Each of a stepping motor's eight poles, 45° apart, needs a winding that gives 120 ampere-turns at 4 A and loses no more than 4 W, which makes 240,000 a year. It goes round an insulated neck 12.6 mm wide and 66 mm long with edges rounded to 0.8 mm, between a flat cheek 30.65 mm from the motor's axis and a rim at 36.2 mm. A 2.4 mm needle must still pass midway between neighbouring windings, and with the pole pointing up both ends must rise at the rear at (-6.7, 28.9) and (11.5, 35.4) mm from the axis, seen from the rear, into a circuit board 1.2 mm thick that lies 7 mm behind the neck. Slots of 0.75 mm in the insulation hold the two ends, and the first end's slot runs through the cheek.

120 ampere-turns at 4 A means 30 turns. In 0.75 mm enamelled copper that is about 5 m of wire and 0.2 ohm, so it loses 4² x 0.2 = 3.2 W at 20 °C. Wire of 0.6 mm would lose 5 W. Copper gains 0.39% of resistance a kelvin, so the loss reaches 4 W with the winding at about 84 °C, and a hotter winding misses the limit at 4 A. The motor must be cooled, through its mounting plate or by a fan, so that at 4 A the winding stays below 84 °C and measures under 0.25 ohm. Less current is no cure, as it gives fewer than 120 ampere-turns.

Only 5.55 mm lies between cheek and rim. Six turns at 0.86 mm pitch fit, and each layer lies in the grooves of the one below, half a pitch across. Five such layers take 5.51 mm with their offset. The last layer stays 2.9 mm from the middle of the slot, and the needle needs 1.2.

The wire is laid in place, bend by bend. All changes of lane and layer happen at the rear end, which keeps the long sides straight and the front end low. Both ends jog 2.2 mm away from the winding before they rise, clear of the turns.

CAD program (CadQuery, mm):

```python
"""Coil. The origin lies in the first lane, 31.05 from the motor's axis, and halfway along the neck; y points away from the axis and z to the rear."""

import cadquery as cq

SHEET = 0.5
STATOR_SHEETS = 128
STACK = STATOR_SHEETS * SHEET
NECK = 10
LINER = 0.19
LINER_PLAY = 0.05
SKIRT_PLAY = 0.06
SKIRT_WALL = 1
SKIRT_INSET = LINER_PLAY + LINER + SKIRT_PLAY
INSULATION = SKIRT_INSET + SKIRT_WALL
SADDLE, SADDLE_R = 1, 0.8
REAR_RIM_HEIGHT = 8
WIRE_D, ENAMEL, WIRE_PITCH = 0.75, 0.015, 0.86
LAYERS, LAYER_TURNS = 5, 6
FIRST_LIFT, NESTED_RISE, CROSSED_RISE = 0.4, 0.66, 0.9  # each layer lies in the grooves of the one below, and crosses it at the rear corners
LAYER_CLIMB = (0.15, 0.1, 0.5)  # a layer's last turn climbs along the rim or the cheek: its rear run starts later, lies higher and ends further out
WIRE_JOG, WIRE_JOG_R, WIRE_TAIL = 2.2, 1, 1
BOARD_THICKNESS = 1.2


def coil_runs():
    """The wire's straight runs, as (from, to). It changes lane and layer at the rear, where both ends jog into their slots and rise through the board."""
    runs, flat_x, flat_z = [], NECK / 2 + INSULATION - SADDLE_R, STACK / 2 + SADDLE - SADDLE_R
    for layer in range(LAYERS):
        r, rear = SADDLE_R + FIRST_LIFT + layer * NESTED_RISE, flat_z + layer * (CROSSED_RISE - NESTED_RISE)
        first, step = ((LAYER_TURNS - 0.5) * WIRE_PITCH, -WIRE_PITCH) if layer % 2 else (0, WIRE_PITCH)
        for turn in range(LAYER_TURNS):
            y = first + turn * step
            late, high, out = LAYER_CLIMB if turn == LAYER_TURNS - 1 else (0, 0, 0)
            before = runs[-1][1] if runs else cq.Vector(-flat_x, y, rear + r)
            runs += [(cq.Vector(-flat_x - r, y, before.z - (before.x + flat_x + r)), cq.Vector(-flat_x - r, y, -flat_z)),
                     (cq.Vector(-flat_x, y, -flat_z - r), cq.Vector(flat_x, y, -flat_z - r)),
                     (cq.Vector(flat_x + r, y, -flat_z), cq.Vector(flat_x + r, y, rear + high - late)),
                     (cq.Vector(flat_x - late, y + step / 2, rear + r + high), cq.Vector(-flat_x - out, y + step / 2, rear + r + high))]

    def tail(side, away):
        """The first or last run, from the front toward the wire's end."""
        up, knee = cq.Vector(0, 0, WIRE_JOG_R), cq.Vector(side.x, side.y, STACK / 2 + SADDLE + FIRST_LIFT)
        foot = knee + away * WIRE_JOG
        tip = cq.Vector(foot.x, foot.y, STACK / 2 + REAR_RIM_HEIGHT + BOARD_THICKNESS + WIRE_TAIL)
        return [(side, knee - up), (knee + away * WIRE_JOG_R, foot - away * WIRE_JOG_R), (foot + up, tip)]

    start, finish = tail(runs[0][1], cq.Vector(0, -1, 0)), tail(runs[-2][0], cq.Vector(1, 0, 0))
    return [*[run[::-1] for run in reversed(start)], *runs[1:-2], *finish]


def heading(run):
    return (run[1] - run[0]).normalized()


def bend_sizes(run, after):
    """The radius of the bend from one run to the next, and how far it moves along its axis."""
    chord = after[0] - run[1]
    return chord.dot(heading(run)), round(chord.dot(heading(run).cross(heading(after))), 6)


def quarter_turn(run, after):
    """The bend from one run to the next: an arc, or a helix where it moves sideways as well."""
    radius, traverse = bend_sizes(run, after)
    if not traverse:
        return cq.Edge.makeTangentArc(run[1], heading(run), after[0])
    centre = cq.Plane(
        origin=run[1] + heading(after) * radius,
        xDir=heading(after) * -1,
        normal=heading(run).cross(heading(after)) * traverse,
    )
    helix = cq.Wire.makeHelix(4 * abs(traverse), abs(traverse), radius, lefthand=traverse < 0)
    return helix.Edges()[0].moved(cq.Location(centre))


runs = coil_runs()
edges = [cq.Edge.makeLine(*runs[0])]
for run, after in zip(runs, runs[1:]):
    edges += [quarter_turn(run, after), cq.Edge.makeLine(*after)]

result = (
    cq.Workplane("XY", origin=runs[0][0].toTuple())
    .circle(WIRE_D / 2 + ENAMEL)
    .sweep(cq.Wire.assembleEdges(edges), isFrenet=True, transition="transformed", clean=False)
)
```
